A welding torch hangs beside a robot's flange, and this part holds it there. Origin: flange axis, at the underside of the adapter above; y up, z sideways.

- Adapter: M8 threads at (x, z) = (−61, 0) and (−44, 0); a hole and a slot for 4 mm pins at (−65, 10) and (−40, −10).
- Torch clamp: its lug lies on the plane z = 0, on the +z side. M6 clearance holes at (x, y) = (−78.5, −58.5) and (−76.3, −79.3); a hole and a slot for 4 mm pins at (−77.5, −68.4) and (−75.2, −90.3). The clamp's body reaches 20 mm from the torch axis, which passes (−114, −27), tilted 6° so that its foot swings toward +x.

Take 84 N from any side on the contact tip, at (−21, −294), as the collision load. The tip must return to its place after an exchange. 1,000 per year.

Position matters more than weight here, so both joints need accurate holes in one solid piece. I mill it from a 6061-T6 block, 30 mm thick; a folded sheet bracket would spring.

It is an L: a foot 61 mm long and 13 mm thick under the adapter, and a stem about 16 mm wide beside the torch clamp. From 46 mm down, the stem is cut back to z = 0, which seats the lug in the torch's own plane and leaves 15 mm of metal.

The weakest section is at the upper M6 thread. A side push gives 84 N × 0.235 m = 20 N m on 10.4 × 15²/6 = 390 mm³, or 51 MPa.

Four reamed 4 mm holes, 6 mm deep, hold the pins; the neighbours' slots take up the scatter. The block is tumbled and left bare.

CAD program (build123d, mm):

```python
"""Torch bracket. The origin lies on the flange axis, 111 mm above the brief's: the adapter's underside is at y = -111."""

from collections import namedtuple
from math import asin, atan2, copysign, cos, degrees, pi, radians, sin, tan
from build123d import *

TORCH_AT, TORCH_TILT = (-114, -138), 6
TORCH_SEAT = Pos(*TORCH_AT) * Rot(0, 0, TORCH_TILT)
CENTRE = ((0, 0),)
PITCH = {3: 0.5, 4: 0.7, 5: 0.8, 6: 1, 8: 1.25, 10: 1.5, 16: 2}
CLEARANCE = {3: 3.4, 4: 4.5, 5: 5.5, 6: 6.6, 8: 9, 10: 11, 16: 18}
LEAD_IN = 0.5
Cut = namedtuple("Cut", "name kind axis start end size at more", defaults=(CENTRE, 0))
Screws = namedtuple("Screws", "d length axis head joint at standard", defaults=("ISO4762",))


def point(axis, w, u=0, v=0):
    return Vector(*{"X": (w, u, v), "Y": (u, w, v), "Z": (u, v, w)}[axis])


def level(axis, w):
    return {"X": Plane.YZ.offset(w), "Y": Plane.XZ.offset(-w), "Z": Plane.XY.offset(w)}[axis]


def circle_of(pcd, count, first=0, about=(0, 0), without=()):
    turns = [radians(first + 360 * k / count) for k in range(count) if k not in without]
    return tuple((about[0] + pcd / 2 * cos(t), about[1] + pcd / 2 * sin(t)) for t in turns)


def grid(us, vs):
    return tuple((u, v) for u in us for v in vs)


def shifted(points, du, dv):
    return tuple((p[0] + du, p[1] + dv, *p[2:]) for p in points)


def rect(u0, v0, u1, v1, r=0):
    return ((u0, v0, r), (u1, v0, r), (u1, v1, r), (u0, v1, r))


def outline(corners, inset=0):
    """A sketch through (u, v, corner radius), drawn in all round by inset."""
    spots = [Vector(c[0], c[1]) for c in corners]
    hand = copysign(1, sum(a.cross(b).Z for a, b in zip(spots, spots[1:] + spots[:1])))
    bends = []
    for k, (p, corner) in enumerate(zip(spots, corners)):
        a, b = (p - spots[k - 1]).normalized(), (spots[(k + 1) % len(spots)] - p).normalized()
        turn = atan2(a.cross(b).Z, a.dot(b))
        p += Vector(-a.Y - b.Y, a.X + b.X) * (hand * inset / (1 + a.dot(b)))
        r = max(corner[2] - inset * copysign(1, turn * hand), 1) if len(corner) > 2 and corner[2] else 0
        run = r * tan(abs(turn) / 2)
        bends.append((p - a * run, p + (b - a).normalized() * (r / cos(turn / 2) - r), p + b * run) if r else (p,))
    edges = []
    for k, bend in enumerate(bends):
        following = (k + 1) % len(bends)
        if (bends[following][0] - bend[-1]).dot(spots[following] - spots[k]) <= 0:
            raise ValueError(f"the radii at {corners[k]} and {corners[following]} run into each other")
        edges += [Edge.make_three_point_arc(*bend)] if len(bend) > 1 else []
        edges.append(Edge.make_line(bend[-1], bends[following][0]))
    return Face(Wire(edges))


def prism(corners, axis, start, end, inset=0):
    return Solid.extrude(level(axis, start) * outline(corners, inset), point(axis, end - start))


def revolved(profile, axis="Z", at=(0, 0)):
    """A body of revolution through (radius, level, corner radius)."""
    origin, along, across = point(axis, 0, *at), point(axis, 1), point(axis, 0, -1, 0)
    return Solid.revolve(Plane(origin, across, across.cross(along)) * outline(profile), 360, Axis(origin, along))


def rod(d, axis, start, end, at=(0, 0), end_d=None):
    plane = Plane(point(axis, start, *at), z_dir=point(axis, end - start))
    return Solid.make_cone(d / 2, end_d / 2, abs(end - start), plane) if end_d else Solid.make_cylinder(d / 2, abs(end - start), plane)


def machine(cuts):
    """Cuts faces, pockets, spigots, bores, seats and holes in the part that is being built.
    more: the cored size of a bore or seat, the size cleared round a spigot, the pitch of a thread."""
    tools = []
    for cut in cuts:
        lead = cut.start + copysign(LEAD_IN, cut.end - cut.start)
        if cut.kind in ("face", "channel", "pocket", "slit"):
            tools += [prism(shifted(cut.size, *p), cut.axis, cut.start, cut.end) for p in cut.at]
        elif cut.kind == "spigot":
            r, out = cut.size / 2, cut.more / 2
            tools += [revolved(((r - LEAD_IN, cut.start), (r, lead), (r, cut.end), (out, cut.end), (out, cut.start)), cut.axis, p) for p in cut.at]
        elif cut.kind == "seat":
            r = cut.size / 2
            tools += [revolved(((0, cut.start), (r + LEAD_IN, cut.start), (r, lead), (r, cut.end), (0, cut.end)), cut.axis, p) for p in cut.at]
        elif cut.kind == "slot":  # from the first place to the second
            a, b = (Vector(*p) for p in cut.at)
            half = (b - a).normalized().rotate(Axis.Z, 90) * cut.size / 2
            flanks = prism([(p.X, p.Y) for p in (a - half, b - half, b + half, a + half)], cut.axis, cut.start, cut.end)
            tools.append(flanks + [rod(cut.size, cut.axis, cut.start, cut.end, p) for p in cut.at])
        elif cut.kind == "grooves":
            toothed = Solid.extrude(level(cut.axis, cut.start) * pulley_outline(len(cut.at)), point(cut.axis, cut.end - cut.start))
            tools.append(rod(2 * tip_radius(len(cut.at)) + 2, cut.axis, cut.start, cut.end) - toothed)
        else:
            tools += [rod(cut.size, cut.axis, cut.start, cut.end, p) for p in cut.at]
    if tools:
        add(tools, mode=Mode.SUBTRACT)


def inward(screws):
    return copysign(1, screws.joint - screws.head)


def tapped(name, screws, to=None):
    end = screws.head + inward(screws) * (screws.length + 1.5 * PITCH[screws.d]) if to is None else to
    return Cut(name + " threads", "tap", screws.axis, screws.joint, end, screws.d, screws.at, PITCH[screws.d])


BELT_PITCH = 3
BELT_CORD = 0.38
GROOVE_D, GROOVE_ENTRY = 2, 0.3  # HTD 3M: a round groove 1.3 deep for a tooth of 1.2, with rounded entries


def pitch_radius(teeth):
    return teeth * BELT_PITCH / (2 * pi)


def tip_radius(teeth):
    return round(pitch_radius(teeth) - BELT_CORD, 2)


def pulley_teeth(teeth):
    """For each tooth, the centres of the groove before it, of its two rounded edges and of the groove after it."""
    r = tip_radius(teeth) - GROOVE_ENTRY
    edge, step = 2 * degrees(asin((GROOVE_D / 2 + GROOVE_ENTRY) / (2 * r))), 360 / teeth
    return [[Vector(*p) for p in row] for row in zip(*(circle_of(2 * r, teeth, first) for first in (0, edge, step - edge, step)))]


def pulley_outline(teeth):
    beside = lambda centre, direction, r=GROOVE_ENTRY: centre + direction.normalized() * r
    rows, edges = pulley_teeth(teeth), []
    for (before, a, b, groove), (_, following, *_) in zip(rows, rows[1:] + rows[:1]):
        arcs = [(beside(c, hollow - c), beside(c, (hollow - c).normalized() + c.normalized()), beside(c, c)) for c, hollow in ((a, before), (b, groove))]
        arcs.append((beside(a, a), (a + b).normalized() * tip_radius(teeth), beside(b, b)))
        arcs.append((beside(b, groove - b), beside(groove, -groove, GROOVE_D / 2), beside(following, groove - following)))
        edges += [Edge.make_three_point_arc(*arc) for arc in arcs]
    return Face(Wire.combine(edges)[0])


BRACKET_TOP = -111
BRACKET_LOW = -124
BRACKET_SCREWS = Screws(8, 30, "Y", BRACKET_LOW, BRACKET_TOP, ((-61, 0), (-44, 0)))
TORCH_DOWEL, BRACKET_DOWELS, HOLDER_DOWELS = (4, 12), ((-65, 10), (-40, -10)), grid((32,), (-45, -67))  # they keep the tool point
HOLDER_HOLES = grid((32,), (-35, -56))
HOLDER_LUG = 8
BRACKET_HALF = 15
HOLDER_SCREWS = Screws(6, 20, "Z", HOLDER_LUG, 0, HOLDER_HOLES)
TORCH_BRACKET = ((-91, BRACKET_TOP, 4), (-30, BRACKET_TOP, 1), (-30, BRACKET_LOW, 1), (-73, BRACKET_LOW, 4.2), (-66, -208, 3), (-82, -208, 3))
TORCH_BRACKET_CUTS = [
    Cut("holder seat", "pocket", "Z", BRACKET_HALF, 0, rect(-104, -222, -52, -157, 9)),
    tapped("holder screw", HOLDER_SCREWS._replace(at=[tuple((TORCH_SEAT * Pos(*p)).position)[:2] for p in HOLDER_HOLES]), -BRACKET_HALF),
    Cut("adapter screw holes", "drill", "Y", BRACKET_TOP, BRACKET_LOW, CLEARANCE[8], BRACKET_SCREWS.at),
    Cut("adapter dowel holes", "ream", "Y", BRACKET_TOP, BRACKET_TOP - TORCH_DOWEL[1] / 2, TORCH_DOWEL[0], BRACKET_DOWELS),
    Cut("holder dowel holes", "ream", "Z", 0, -TORCH_DOWEL[1] / 2, TORCH_DOWEL[0], [tuple((TORCH_SEAT * Pos(*p)).position)[:2] for p in HOLDER_DOWELS]),
]
corners = TORCH_BRACKET
axis = "Z"
start = -BRACKET_HALF
end = BRACKET_HALF
cuts = TORCH_BRACKET_CUTS

with BuildPart() as piece:
    add(prism(corners, axis, start, end))
    machine(cuts)

result = piece.part
```
